The dark face window of a toy robot hides an infrared receiver and frames two glowing eyes.

Datum: the window's centre, on the head's seam plane; x sideways, z up, depth forwards.

- Window in the head's 2 mm wall: 87 × 22 mm with round ends.
- Depth of the wall's outer skin at mid-height: 31.9 at the centre, 31.3 at x 20, 24.6 at x 40 and 20.9 at the ends. On the centre line it is 0.3 less at the lower edge and 2.7 less at the upper.
- Two round eye cups, 19 mm across and tapering forwards by 0.75°, pass through at x ±31.5 and are cemented to the visor.
- Inside the wall, posts 4.4 mm across stand at (±6.5, 14.6), and posts 5.2 mm across at (±15, 14.6).
- A 38 kHz infrared signal must pass; the inside must not be visible.
- Fitted from inside; a child may press on it.

Infrared decides the material: polycarbonate with a dye that is dark to the eye still lets the remote's signal through, and it takes knocks well.

The face follows the curve of the head, 0.2 mm below the skin, so its edge is shielded from scratches. The body is 3.1 mm thick and fills the window with 0.05 mm round it.

Three flanges, about 1.25 mm thick, bear behind the wall. They stop the visor from coming out forwards, and cement holds it against a push. One, 30 mm long, reaches 2.2 mm below the window. The other two reach 2 mm above it, from x 20 to 28 on each side. A full rim above would run into the posts, so these two start beyond them.

The eye holes taper with the cups and leave about 0.03 mm a side, close enough for a thin cement line without light leaking round the eyes. The gate sits on the hidden lower flange, so no mark shows on the glossy face.

CAD program (CadQuery, mm):

```python
"""Visor. The window's centre lies at z = 241, the head's seam plane at y = 0, and forwards is -y."""

import math
import cadquery as cq

WALL = 2
RIB_DRAFT = 0.75
BOARD_THICK = 1.6
HEAD_Z = 237
HEAD_HALF = (47.8, 32, 29.3)
HEAD_POWERS = (3.2, 3.15, 2.8, 2.5)  # in plan, at the crown, at the chin, in section
VISOR_Z, VISOR_SIZE = 241, (87, 22)
EYE_X, EYE_D = 31.5, 19
EYE_BOARD_Y = -14.4
FRONT = "XZ"  # u = x, v = z, height toward -y


def tan(degrees):
    return math.tan(math.radians(degrees))


def prism(u0, u1, v0, v1, start, end, r=0, inset=0):
    """A rectangle, moved inward by inset at height start over the front plane, drawn to end; it narrows on the way by the draft."""

    def outline(inset):
        sketch = cq.Sketch().rect(u1 - u0 - 2 * inset, v1 - v0 - 2 * inset)
        return sketch.vertices().fillet(r - inset).reset() if r else sketch

    length = end - start
    top = outline(inset + length * tan(RIB_DRAFT)).moved(cq.Location(cq.Vector(0, 0, length)))
    return (
        cq.Workplane(FRONT, origin=((u0 + u1) / 2, -start, (v0 + v1) / 2))
        .placeSketch(outline(inset), top)
        .loft(ruled=True)
    )


def arch(x, lo, hi, foot, crown, power):
    """A section across X: from lo to hi at height foot, and over the crown. Power 2 is an ellipse; more is fuller. The flanks lean in for draft."""
    mid, half, high = (lo + hi) / 2, (hi - lo) / 2, crown - foot
    lean = min(tan(1.5) * high, 0.5 * half)
    fine = []
    for k in range(201):
        t = k * math.pi / 200
        rise = abs(math.sin(t)) ** (2 / power) if 0 < k < 200 else 0
        across = (half - lean * rise) * math.copysign(abs(math.cos(t)) ** (2 / power), math.cos(t))
        fine.append(cq.Vector(x, -(foot + high * rise), HEAD_Z + mid + across))
    run = [0]
    for a, b in zip(fine, fine[1:]):
        run.append(run[-1] + (b - a).Length)
    points = [fine[0]]
    for k in range(1, 10):
        s = run[-1] * k / 10
        i = max(j for j, length in enumerate(run) if length <= s)
        points.append(fine[i] + (fine[i + 1] - fine[i]) * ((s - run[i]) / (run[i + 1] - run[i])))
    points.append(fine[-1])
    ways = [cq.Vector(0, -way * high, -lean).normalized() * (run[-1] / 10) for way in (1, -1)]
    return cq.Wire.assembleEdges(
        [
            cq.Edge.makeSpline(points, tangents=ways, parameters=list(range(11)), scale=False),
            cq.Edge.makeLine(fine[-1], fine[0]),
        ]
    )


def face_form(inset):
    """The front of the head, reaching a little past the seam."""
    long, deep, high = (size - inset for size in HEAD_HALF)
    plan, crown, chin, power = HEAD_POWERS
    sections = []
    for k in range(-9, 10):
        t = 1.42 * k / 9
        x = long * math.sin(t) * (1 + 0.22 * math.cos(t) ** 2)
        front, top, bottom = (
            size * (1 - abs(x / long) ** p) ** (1 / p) for size, p in ((deep, plan), (high, crown), (high, chin))
        )
        sections.append(arch(x, -bottom, top, -1 - abs(inset) / 4, front, power))
    return cq.Workplane(obj=cq.Solid.makeLoft(sections))


def eye_tubes(inset):
    start, end = BOARD_THICK - EYE_BOARD_Y + 30 * min(inset, 0), 35
    radius, length = (EYE_D + 0.3) / 2 - inset, end - start
    tube = cq.Solid.makeCone(
        radius,
        radius - length * tan(RIB_DRAFT),
        length,
        cq.Vector(EYE_X, -start, VISOR_Z),
        cq.Vector(0, -1, 0),
    )
    return cq.Workplane(obj=tube).mirror("YZ", union=True)


def make_visor():
    """A piece that fills the window from inside, a little under the skin, with flanges behind the wall."""
    width, height = VISOR_SIZE
    low, high = VISOR_Z - height / 2, VISOR_Z + height / 2
    start, end = 15, 35
    flanges = [(-15, 15, low - 2.2, low + 2), (20, 28, high - 0.6, high + 2), (-28, -20, high - 0.6, high + 2)]

    window = prism(
        -width / 2,
        width / 2,
        low,
        high,
        start,
        end,
        r=height / 2 - 0.05,
        inset=0.05 - (end - start) / 2 * tan(RIB_DRAFT),
    )
    part = window.intersect(face_form(0.2))
    behind = face_form(WALL + 0.05)
    for flange in flanges:
        part = part.union(prism(*flange, start, end).intersect(behind))
    return part.cut(face_form(WALL + 1.3)).cut(eye_tubes(-0.05))


result = make_visor()
```
